- Carries a pair of wire legs on a servo's output shaft in a small walking robot.
- Datum: the end face of the servo's collar (11.6 mm across), on the shaft's axis; heights run outward.
- Shaft: a 21-tooth spline, 4.8 mm over the teeth, from 0 to 3 mm high. A 2 mm screw with a 3.8 mm head enters its end.
- Legs: one 1.2 mm stainless wire makes both. It arrives fully bent, so it can't be threaded through a hole.
- The wire passes from the inner to the outer side at two points, 6.5 mm either side of the axis. Its inner and outer runs leave a 2.46 mm gap, from 2.12 to 4.58 mm high.
- Between those points the wire makes a loop of 3.48 mm inside radius round the axis. This loop can be folded once, at assembly.
- Torque: up to 0.07 N m walking, 0.15 N m stalled. Each leg also bends its joint with up to 0.06 N m.
- Quantity: 9,000 a year.

A finished wire can only enter from the side, so the arm has two slots, 1.3 mm wide and open to one edge. The wire slides in with its loop standing up. Folding the loop down over the 7 mm hub pulls the wire onto the slot floors and locks it. A 0.4 mm chamfer on the hub lets the loop ride over.

Round the slots the arm is 2.5 mm thick, against a gap of 2.46 mm. The wire therefore pinches each face by 0.02 mm, and the legs' bending goes into the faces instead of the slot edges. Further out the arm thins to 1.5 mm. The slot edges are bevelled 0.85 mm to lie in the wire's bends.

PA6 is tough enough to take that pinch and the spline's load, and 9,000 a year justifies a mould. It parts through the 0.8 mm lands left in the slots, so no slides are needed. The spline socket is 2.6 mm deep, with 1.1 mm of wall outside the teeth. Each arm also has four 1 mm holes.

The part in FreeCAD (millimetres):

```python
"""Horn. Its arms lie along x and z runs outward. z = 0 is the underside of the servo's ears; the brief's datum, the collar's end face, is z = 10.8."""

import math

import FreeCAD as App
import Part
from FreeCAD import Vector

SERVO_UP = 6.8
COLLAR_H = 4
SPLINE_D, SPLINE_ROOT, SPLINE_H, SPLINE_TEETH = 4.8, 4.4, 3, 21  # tooth form
SPLINE_TOP = SERVO_UP + COLLAR_H + SPLINE_H
HORN_L, HORN_T, HORN_ROOT_W, HORN_TIP_W = 32, 1.5, 6, 3.6
HUB_D, HUB_H, HUB_FLOOR, HUB_CHAMFER, SOCKET_LEAD_IN = 7, 4.2, 0.8, 0.4, 0.2
HORN_HOLE, HORN_HOLE_FIRST, HORN_HOLE_PITCH, HORN_HOLES = 1, 9, 1.8, 4
SLOT_X, SLOT_W, SLOT_BEVEL, SLOT_LEAD_IN = 6.5, 1.3, 0.85, 0.4
SEAT_T, SEAT_REACH, SEAT_RAMP = 2.5, 8.2, 3  # round the slots the arm is thicker at the back, and fills the room between the wire's two folds
HUB_LOW = SERVO_UP + COLLAR_H + 0.4
HORN_TOP = HUB_LOW + HUB_H
CLEAR_D = 2.2
SCREW_HEAD_D = 3.8
WIRE_D = 1.2
LOCK_BITE = 0.02  # by how much the wire pinches each face of the arm, the slots' floors and the hub


def polygon_face(points):
    return Part.Face(Part.makePolygon(points + points[:1]))


def spline_section(z):
    points = []
    for k in range(2 * SPLINE_TEETH):
        r = (SPLINE_ROOT if k % 2 else SPLINE_D) / 2
        a = k * math.pi / SPLINE_TEETH
        points.append(Vector(r * math.cos(a), r * math.sin(a), z))
    return polygon_face(points)


tip, back = (HORN_L - HORN_TIP_W) / 2, HORN_TOP - SEAT_T
floor = WIRE_D / 2 - LOCK_BITE

# one arm, with the slot's mouth widened by its lead-in
root = Vector(0, -HORN_ROOT_W / 2, back)
side = Vector(tip, (HORN_ROOT_W - HORN_TIP_W) / 2, 0)
inner = root + side * ((SLOT_X - SLOT_W / 2) / tip)
outer = root + side * ((SLOT_X + SLOT_W / 2) / tip)
along = side * (SLOT_LEAD_IN / side.Length)
up = Vector(0, SLOT_LEAD_IN, 0)
outline = Part.makePolygon([
    Vector(tip, -HORN_TIP_W / 2, back),
    outer + along,
    outer + up,
    inner + up,
    inner - along,
    root,
    Vector(0, HORN_ROOT_W / 2, back),
    Vector(tip, HORN_TIP_W / 2, back),
])
end = Part.Arc(
    Vector(tip, HORN_TIP_W / 2, back),
    Vector(tip + HORN_TIP_W / 2, 0, back),
    Vector(tip, -HORN_TIP_W / 2, back),
).toShape()
arm = Part.Face(Part.Wire(outline.Edges + [end])).extrude(Vector(0, 0, SEAT_T))

for k in range(HORN_HOLES):
    x = HORN_HOLE_FIRST + k * HORN_HOLE_PITCH
    arm = arm.cut(Part.makeCylinder(HORN_HOLE / 2, SEAT_T + 2, Vector(x, 0, back - 1)))

# the arms thin out beyond the seats
thin = polygon_face([
    Vector(SEAT_REACH, -HORN_ROOT_W, back),
    Vector(HORN_L, -HORN_ROOT_W, back),
    Vector(HORN_L, -HORN_ROOT_W, HORN_TOP - HORN_T),
    Vector(SEAT_REACH + SEAT_RAMP, -HORN_ROOT_W, HORN_TOP - HORN_T),
]).extrude(Vector(0, 2 * HORN_ROOT_W, 0))
arm = arm.cut(thin)

# the slots' edges are bevelled to lie in the wire's folds
slot_y = floor - SLOT_W / 2
flank = [
    (SLOT_W / 2 + SLOT_BEVEL, back),
    (SLOT_W / 2, back + SLOT_BEVEL),
    (SLOT_W / 2, HORN_TOP - SLOT_BEVEL),
    (SLOT_W / 2 + SLOT_BEVEL, HORN_TOP),
]
right = [Vector(SLOT_X + w, slot_y, z) for w, z in flank]
left = [Vector(SLOT_X - w, slot_y, z) for w, z in reversed(flank)]
axis = [Vector(SLOT_X, slot_y, HORN_TOP), Vector(SLOT_X, slot_y, back)]
slot_end = polygon_face(right + axis).revolve(axis[1], Vector(0, 0, 1), 180)
slot = polygon_face(right + left).extrude(Vector(0, -HORN_ROOT_W, 0))
arm = arm.cut(slot.fuse(slot_end).removeSplitter())

hub = Part.makeCylinder(HUB_D / 2, HUB_H, Vector(0, 0, HUB_LOW))
rim = [e for e in hub.Edges if e.BoundBox.ZMax < HUB_LOW + 0.01]
hub = hub.makeChamfer(HUB_CHAMFER, rim)  # the apex rides over it and draws the wire into the slots
horn = hub.multiFuse([arm, arm.mirror(Vector(0, 0, 0), Vector(1, 0, 0))]).removeSplitter()

# socket for the 4.8 mm, 21-tooth servo spline
horn = horn.cut(spline_section(HUB_LOW).extrude(Vector(0, 0, SPLINE_TOP - HUB_LOW)))
horn = horn.cut(Part.makeCone(
    SPLINE_D / 2 + SOCKET_LEAD_IN / 2,
    SPLINE_ROOT / 2 - SOCKET_LEAD_IN / 2,
    2 * SOCKET_LEAD_IN,
    Vector(0, 0, HUB_LOW),
))

horn = horn.cut(Part.makeCylinder(CLEAR_D / 2, HUB_H + 2, Vector(0, 0, HUB_LOW - 1)))
horn = horn.cut(Part.makeCylinder(SCREW_HEAD_D / 2 + 0.4, HUB_H, Vector(0, 0, SPLINE_TOP + HUB_FLOOR)))

result = horn.removeSplitter()
Part.show(result)
```
